Design the section that surrounds the resolver at the back of a robot axis motor. Datum: its front face, z = 0, z rearward, mm.

In front it meets the rear shield, section 155 square with corners cut through (77.5, 39), (52, 52), (39, 77.5). A spigot of 52.96 enters 5.2, and a 4 mm pin at (40, 0) enters 3.7. M4 x 35 screws at (70, 35) and quarter turns go 11.8 into the shield. Between the two lies a gasket, squeezed to 0.8 onto the shield's metal stops round these screws.

The resolver, 53 across, lies from z = 5.2 to 19.2. It must turn for zeroing, then be held by three 11 mm eccentric washers on M3 screws, radius 31, at 30°, 150°, 270°.

The cover's face is at z = 32.5, over a gasket squeezed to 1.5, its M4 screws at (70, -35) and quarter turns, reaching 9.7 in. A connector stands at (14, 78.5), z = 14.7, with four M3 at ±11.3. Two sockets have 3 mm pegs at (-6, 45) and (-9, 57). Sensor leads pass at radius 57, 60°.

IP64. Yearly need: 12,000.

One straight bore does two jobs here: its front end centres the housing on the spigot and the rest guides the resolver. So it is 53 mm right through, turned in the same chucking as the front face. The body is die-cast in A380, 31 mm long, with a 3 mm web across it and a hub round the bore.

The hub's end is level with the resolver's shoulder at z = 19.2, but it is relieved by 0.5 mm inside radius 33.3. Each eccentric washer therefore bridges from its heel to the resolver and grips it whatever the length tolerance; on a flat face it could bear on the housing and leave the resolver loose.

Front screws seat at z = 23.2 in notches in every second lobe. The cover's threads, tapped 11 mm deep, use the other lobes. The pin's hole is 4.05 mm, since the bore already centres and the pin only clocks. The pegs are pressed into plain 3 mm holes in the web. The connector's threads end blind in two ribs, outside its seal.

CAD program (CadQuery, mm):

```python
"""Resolver housing."""

import math
import cadquery as cq

HALF, FLAT, VALLEY, EDGE_R = 77.5, 39, 52, 8
LOBE_OUT, LOBE_ALONG = 70, 35
WALL = 4
STOCK = 0.6  # on the machined faces of the castings
LEAD = 0.5  # lead-in chamfers
EDGE_BREAK = 0.3  # on the machined rims at the seams
POCKET_DRAFT, ROOM_R, ROOT_R, RIB = 2.5, 3, 1, 3
FRONT_L = 35
STACK_AT, STACK_L = FRONT_L, 80
TIE_HOLE = 6.6
REAR_AT = STACK_AT + STACK_L
REAR_L = 83
REAR_SPIGOT_END = 89
M4_BOSS_R = 5.5
DOWEL_R = 40
DOWEL_BOSS_D = 9
DOWEL_HOLE = 4.05
GASKET_GAP = 0.8
HOUSING_AT, HOUSING_L, HOUSING_GROW, HOUSING_DRAFT = REAR_AT + REAR_L + GASKET_GAP, 31, 0.1, 0.9
HOUSING_SEAT, HOUSING_NOTCH, HOUSING_NOTCH_R = 23.2, ((65, 52), (65, 30), (82, 30)), 4.5
HOUSING_WEB, HOUSING_HUB_D, HOUSING_ROOM_DRAFT, HOUSING_LUG_R = 3, 60, 1.8, 8.5
HOUSING_TAP_DEPTH, HOUSING_DRILL_DEPTH, M4_HOLE = 11, 14, 4.5
RESOLVER_D = 53
RESOLVER_SEAT_L = 14
CLAMP_SCREW_R = 31
CLAMP_ANGLE = 30
CLAMP_HEEL_R, CLAMP_RELIEF = 33.3, 0.5  # a clamp bridges from its heel to the resolver, and so takes up their tolerance
CLAMP_BOSS_D = 8
CLAMP_TAP_DEPTH = 7.5
CLAMP_DRILL_DEPTH = 9.5
PEG_D = 3
HEADER_R = 57
WAY_ANGLE = 60
WAY_D = 10
LINK_SOCKET, RESOLVER_SOCKET = (-6, 45), (-9, 57)  # their pegs in the housing's web
PAD_HEIGHT, PAD_W, PAD_HOLE, PAD_DEPTH = 78.5, 29, 18, 10
PAD_TAP_DEPTH, PAD_DRILL_DEPTH, PAD_RIB_Y, PAD_RIB_R = 5.8, 6.6, 73, 2.6  # the threads lie outside the O-ring, so they end blind in two ribs
PLUG_OFFSET = 14
SIGNAL_AT = 213.5
PLUG_SCREWS = 22.6
RESOLVER_AT = REAR_AT + REAR_SPIGOT_END
HOUSING_HUB_END = RESOLVER_AT + RESOLVER_SEAT_L - HOUSING_AT
QUARTERS = (0, 90, 180, 270)


def tan(degrees):
    return math.tan(math.radians(degrees))


def turned(point, degrees):
    c, s = math.cos(math.radians(degrees)), math.sin(math.radians(degrees))
    return (point[0] * c - point[1] * s, point[0] * s + point[1] * c)


def circle_of(radius, count, start=0):
    return [turned((radius, 0), start + 360 * k / count) for k in range(count)]


TIE_LOBES = [turned((LOBE_OUT, -LOBE_ALONG), a) for a in QUARTERS]
LUG_LOBES = [turned((LOBE_OUT, LOBE_ALONG), a) for a in QUARTERS]
CLAMP_SCREWS = circle_of(CLAMP_SCREW_R, 3, CLAMP_ANGLE)
WAY = turned((HEADER_R, 0), WAY_ANGLE)
DOWEL = (DOWEL_R, 0)

# the slanting sides of a valley: their outward normals, and the centre of the rounding between them
SLANT_L = math.hypot(HALF - VALLEY, VALLEY - FLAT)
SLANT_A = ((VALLEY - FLAT) / SLANT_L, (HALF - VALLEY) / SLANT_L)
SLANT_B = (SLANT_A[1], SLANT_A[0])
VALLEY_AT = VALLEY + EDGE_R / sum(SLANT_A)
VALLEY_CENTRE = (VALLEY_AT, VALLEY_AT)


def at_height(z):
    return cq.Workplane("XY", origin=(0, 0, z))


def along(point, way, distance):
    """The point at a distance from another, in the direction of way."""
    length = math.hypot(*way)
    return (point[0] + way[0] / length * distance, point[1] + way[1] / length * distance)


def outward(wall, point):
    """The unit normal of a wall at one of its points."""
    start, end, centre = wall
    if centre:
        way = (centre[0] - point[0], centre[1] - point[1])
    else:
        way = (end[1] - start[1], start[0] - end[0])
    return along((0, 0), way, 1)


def rounded(walls, radius, z):
    """The outline at a distance of radius outside the walls, each a (start, end, centre of its hollow or None)."""
    path = at_height(z).moveTo(*along(walls[0][0], outward(walls[0], walls[0][0]), radius))
    for wall, following in zip(walls, walls[1:] + walls[:1]):
        start, end, centre = wall
        a, b = outward(wall, end), outward(following, end)
        if centre:
            way = (start[0] + end[0] - 2 * centre[0], start[1] + end[1] - 2 * centre[1])
            middle = along(centre, way, math.dist(centre, start) - radius)
            path = path.threePointArc(middle, along(end, a, radius))
        else:
            path = path.lineTo(*along(end, a, radius))
        if math.dist(a, b) > 1e-6:
            path = path.threePointArc(along(end, (a[0] + b[0], a[1] + b[1]), radius), along(end, b, radius))
    return path.close().val()


def slant_level(inset):
    """The distance of the slanting sides from the axis."""
    return SLANT_A[0] * HALF + SLANT_A[1] * FLAT - inset


def valley_ends(inset):
    return [along(VALLEY_CENTRE, way, -EDGE_R - inset) for way in (SLANT_A, SLANT_B)]


def all_round(quarter):
    return [
        (turned(start, a), turned(end, a), turned(centre, a) if centre else None)
        for a in QUARTERS
        for start, end, centre in quarter
    ]


def body_walls():
    """The body's section, less the rounding of its edges."""
    x = HALF - EDGE_R
    y = (slant_level(EDGE_R) - SLANT_A[0] * x) / SLANT_A[1]
    v0, v1 = valley_ends(EDGE_R)
    return all_round([
        ((x, -y), (x, y), None),
        ((x, y), v0, None),
        (v0, v1, VALLEY_CENTRE),
        (v1, (y, x), None),
    ])


def boss_edge(centre, radius, normal, level, way):
    """Where a straight side leaves a boss (way 1) or comes to it (-1)."""
    gap = level - normal[0] * centre[0] - normal[1] * centre[1]
    half = way * math.sqrt(radius**2 - gap**2)
    return (centre[0] + gap * normal[0] - half * normal[1], centre[1] + gap * normal[1] + half * normal[0])


def room_walls():
    """The inside of the casting: the section less the bosses in its lobes, and the ribs under the receptacle."""
    inset = WALL + ROOM_R
    tie_r, lug_r, rib_r = M4_BOSS_R + ROOM_R, HOUSING_LUG_R + ROOM_R, PAD_RIB_R + ROOM_R
    flat, slant = HALF - inset, slant_level(inset)
    lug, tie = LUG_LOBES[0], TIE_LOBES[1]
    flat_start = boss_edge(TIE_LOBES[0], tie_r, (1, 0), flat, 1)
    flat_end = boss_edge(lug, lug_r, (1, 0), flat, -1)
    lug_end = boss_edge(lug, lug_r, SLANT_A, slant, 1)
    tie_start = boss_edge(tie, tie_r, SLANT_B, slant, -1)
    v0, v1 = valley_ends(inset)
    walls = all_round([
        (flat_start, flat_end, None),
        (flat_end, lug_end, lug),
        (lug_end, v0, None),
        (v0, v1, VALLEY_CENTRE),
        (v1, tie_start, None),
        (tie_start, turned(flat_start, 90), tie),
    ])

    # the ribs under the receptacle, the first of which runs into a tie boss
    rib_a, rib_b = [(PLUG_OFFSET + side * PLUG_SCREWS / 2, PAD_RIB_Y) for side in (1, -1)]
    gap = math.dist(tie, rib_a)
    ux, uy = (rib_a[0] - tie[0]) / gap, (rib_a[1] - tie[1]) / gap
    reach = (tie_r**2 - rib_r**2 + gap**2) / (2 * gap)
    half = math.sqrt(tie_r**2 - reach**2)
    meeting = (tie[0] + reach * ux - half * uy, tie[1] + reach * uy + half * ux)
    a_end = boss_edge(rib_a, rib_r, (0, 1), flat, 1)
    b_start, b_end = [boss_edge(rib_b, rib_r, (0, 1), flat, way) for way in (-1, 1)]
    walls[5:7] = [
        (tie_start, meeting, tie),
        (meeting, a_end, rib_a),
        (a_end, b_start, None),
        (b_start, b_end, rib_b),
        (b_end, turned(flat_end, 90), None),
    ]
    return walls


def notch_outline(grow, z):
    """A screw notch in a lobe, grown towards the body."""
    a, b, c = HOUSING_NOTCH
    r = HOUSING_NOTCH_R
    x, y = b[0] + r, b[1] + r
    return (
        at_height(z)
        .moveTo(a[0] - grow, a[1])
        .lineTo(b[0] - grow, y)
        .threePointArc(along((x, y), (-1, -1), r + grow), (x, b[1] - grow))
        .lineTo(c[0], c[1] - grow)
        .lineTo(c[0], a[1])
        .close()
        .val()
    )


def drafted_discs(places, diameter, z, height, draft):
    """Round bosses or cores from z, upward or (with a negative height) downward."""
    length = abs(height)
    disc = cq.Solid.makeCone(
        diameter / 2, diameter / 2 - length * tan(draft), length, dir=cq.Vector(0, 0, height / length)
    )
    return at_height(z).pushPoints(places).eachpoint(lambda loc: disc.moved(loc), True)


def blind_holes(places, diameter, depth, drill, drill_depth):
    """Tapped holes along -Z of the workplane, with the drilled hole and its point below each."""
    hole = (
        cq.Workplane("XZ")
        .polyline([
            (0, 0),
            (diameter / 2, 0),
            (diameter / 2, -depth),
            (drill / 2, -depth),
            (drill / 2, -drill_depth),
            (0, -drill_depth - drill / 2 / tan(70)),
        ])
        .close()
        .revolve(360, (0, 0, 0), (0, 1, 0))
        .val()
    )
    return places.eachpoint(lambda loc: hole.moved(loc), True)


rear, hub_end = HOUSING_L + STOCK, HOUSING_HUB_END + STOCK

# the casting's outside
body, body_r = body_walls(), EDGE_R + HOUSING_GROW
housing = cq.Workplane(
    obj=cq.Solid.makeLoft([
        rounded(body, body_r, -STOCK),
        rounded(body, body_r - (rear + STOCK) * tan(HOUSING_DRAFT), rear),
    ])
)
pad_top = PAD_HEIGHT + STOCK + 0.4
housing = housing.union(
    at_height(-STOCK)
    .polyline([
        (PLUG_OFFSET - PAD_W / 2 - 1, HALF - 2),
        (PLUG_OFFSET + PAD_W / 2 + 1, HALF - 2),
        (PLUG_OFFSET + PAD_W / 2, pad_top),
        (PLUG_OFFSET - PAD_W / 2, pad_top),
    ])
    .close()
    .extrude(SIGNAL_AT - HOUSING_AT + PAD_W / 2 + STOCK, taper=HOUSING_DRAFT)
)

# screw notches in every second lobe
notch = cq.Workplane(
    obj=cq.Solid.makeLoft([
        notch_outline(0, HOUSING_SEAT),
        notch_outline((rear - HOUSING_SEAT) * tan(POCKET_DRAFT), rear),
    ])
)
for angle in QUARTERS:
    housing = housing.cut(notch.rotate((0, 0, 0), (0, 0, 1), angle))
housing = housing.faces(">Z").edges().chamfer(STOCK + EDGE_BREAK)

# the room, with its hub, bosses and radial ribs
inside = room_walls()
room = cq.Workplane(
    obj=cq.Solid.makeLoft([
        rounded(inside, ROOM_R - (rear - HOUSING_WEB) * tan(HOUSING_ROOM_DRAFT), HOUSING_WEB),
        rounded(inside, ROOM_R, rear),
    ])
)
rib_start, rib_end = RESOLVER_D / 2 + 1, VALLEY * math.sqrt(2) - 2
housing = (
    housing.cut(room)
    .union(drafted_discs([(0, 0)], HOUSING_HUB_D + 2, 0, hub_end, POCKET_DRAFT))
    .union(drafted_discs(CLAMP_SCREWS, CLAMP_BOSS_D + 2, 0, hub_end, POCKET_DRAFT))
    .union(drafted_discs([DOWEL], DOWEL_BOSS_D, 0, 2 * HOUSING_WEB, POCKET_DRAFT))
    .union(
        at_height(1)
        .polarArray((rib_start + rib_end) / 2, 45, 360, 4)
        .rect(rib_end - rib_start, RIB)
        .extrude(10, taper=POCKET_DRAFT)
    )
)
housing = (
    housing.faces("|Z")
    .filter(lambda face: abs(face.Center().z - HOUSING_WEB) < 0.01)
    .edges()
    .fillet(ROOT_R)
)

for way in (-1, 1):
    housing = housing.cut(
        drafted_discs(LUG_LOBES, M4_HOLE, HOUSING_SEAT / 2, way * (HOUSING_SEAT / 2 + STOCK), -2)
    )  # cored from both ends
housing = housing.cut(drafted_discs(TIE_LOBES, TIE_HOLE, -STOCK, HOUSING_DRILL_DEPTH, POCKET_DRAFT))

# machining
housing = housing.intersect(
    cq.Workplane("XY").box(4 * HALF, 4 * HALF, HOUSING_L, centered=(True, True, False))
)
bore, relief = RESOLVER_D / 2, HOUSING_HUB_END - CLAMP_RELIEF
housing = housing.cut(
    cq.Workplane("XZ")
    .polyline([
        (0, 0),
        (bore + LEAD, 0),
        (bore, LEAD),
        (bore, relief - LEAD),
        (bore + LEAD, relief),
        (CLAMP_HEEL_R - CLAMP_RELIEF, relief),
        (CLAMP_HEEL_R, HOUSING_HUB_END),
        (CLAMP_SCREW_R + CLAMP_BOSS_D, HOUSING_HUB_END),
        (CLAMP_SCREW_R + CLAMP_BOSS_D, HOUSING_L),
        (0, HOUSING_L),
    ])
    .close()
    .revolve(360, (0, 0, 0), (0, 1, 0))
)
housing = housing.cut(
    blind_holes(at_height(HOUSING_L).pushPoints(TIE_LOBES), 4, HOUSING_TAP_DEPTH, 3.3, HOUSING_DRILL_DEPTH)
).cut(
    blind_holes(at_height(HOUSING_HUB_END).pushPoints(CLAMP_SCREWS), 3, CLAMP_TAP_DEPTH, 2.5, CLAMP_DRILL_DEPTH)
)
for places, hole in (([WAY], WAY_D), ([DOWEL], DOWEL_HOLE), ([LINK_SOCKET, RESOLVER_SOCKET], PEG_D)):
    housing = housing.cut(cq.Workplane("XY").pushPoints(places).circle(hole / 2).extrude(2 * HOUSING_WEB))

# what is milled and drilled for the receptacle
pad_plane = cq.Plane(origin=(PLUG_OFFSET, PAD_HEIGHT, SIGNAL_AT - HOUSING_AT), xDir=(1, 0, 0), normal=(0, 1, 0))
housing = (
    housing.cut(cq.Workplane(pad_plane).rect(2 * PAD_W, 3 * PAD_W).extrude(3))
    .cut(cq.Workplane(pad_plane).circle(PAD_HOLE / 2).extrude(-PAD_DEPTH))
    .cut(
        blind_holes(
            cq.Workplane(pad_plane).rarray(PLUG_SCREWS, PLUG_SCREWS, 2, 2), 3, PAD_TAP_DEPTH, 2.5, PAD_DRILL_DEPTH
        )
    )
)

rim = housing.faces("<Z").val().outerWire().Edges()
result = housing.newObject(rim).chamfer(EDGE_BREAK)
```
